- Divides the chamber of a small air motor and takes the air's push. Four slide in the rotor.
- Datum: the rotor's axis. The slots are 4 mm wide, with floors at 9 mm and mouths at 25 mm. The iron wall that the tip follows is 25 to 32 mm away.
- The end plates are 36.1 mm apart. Grooves in them, from 11.5 to 15.5 mm, feed air under the vanes.
- A 3.5 mm push pin, 32 mm long up to the 3.2 mm spring on one end, runs between opposite vanes. The spring works at 5.5 to 6 mm. One pin lies 4.5 mm above mid height, the other 4.5 mm below. Opposite tips are 56.5 to 57 mm apart.
- Air at 6.2 bar, oil mist, some moisture; 1,725 rpm under load, 3,000 rpm at most, running free.
- 4,000 a year.

Phenolic laminate slides well on oiled iron and is light. A vane weighs about 2.4 g, so at 1,725 rpm its spin adds only some 2 N to the force on the wall, and at 3,000 rpm some 6 N. It is milled from sheet.

It is 15.5 mm high. Fully in, it clears the slot's floor by 0.5 mm; fully out, 8.5 mm stays in the slot. It is 3.9 mm thick, for 0.1 mm of play. At 6.2 bar it bends at the slot's mouth with 0.62 × 7²/2 ÷ (3.9²/6) = 6 N/mm².

The length of 35.9 mm leaves 0.2 mm between the plates, since laminate swells when damp. The tip has a 6 mm radius, because it meets the wall at a changing angle.

The lower corners are cut off, 4 mm high and 8 mm long. Without that, a vane that is fully in would cover the plates' grooves.

Two notches, 6 mm deep, take pin or spring. With one above and one below the middle, any vane fits any slot.

The part in CadQuery (millimetres):

```python
"""Vane. Laminate vane: tip at x = 0, angled cuts that let the plates' grooves feed air under it, two notches for push pin or spring"""

import cadquery as cq

BODY_H = 36
VANE_T = 3.9
VANE_H = 15.5
VANE_TIP_R = 6
VANE_NOTCH = 6
VANE_L = BODY_H - 0.1                   # leaves 0.2 between the plates, of which the laminate's swelling takes half
VANE_CUT = (4, 8)                       # depth and length of the angled cuts
PUSH_HOLE = 3.5
PUSH_AT = 4.5
NOTCH_R = 1.3


half, (deep, long) = VANE_L / 2, VANE_CUT
vane = (
    cq.Workplane("XZ")
    .polyline([(0, -half), (0, half), (deep - VANE_H, half), (-VANE_H, half - long), (-VANE_H, long - half), (deep - VANE_H, -half)])
    .close()
    .extrude(VANE_T / 2, both=True)
)
tip = cq.Workplane("XY").center(-VANE_H, 0).slot2D(2 * VANE_H, 2 * VANE_TIP_R).extrude(half, both=True)
notches = (
    cq.Workplane("XZ")
    .pushPoints([(-VANE_H, PUSH_AT), (-VANE_H, -PUSH_AT)])
    .rect(2 * VANE_NOTCH, PUSH_HOLE + 2 * NOTCH_R)
    .extrude(VANE_T, both=True)
    .edges("|Y")
    .fillet(NOTCH_R)
)

result = vane.intersect(tip).cut(notches)
```
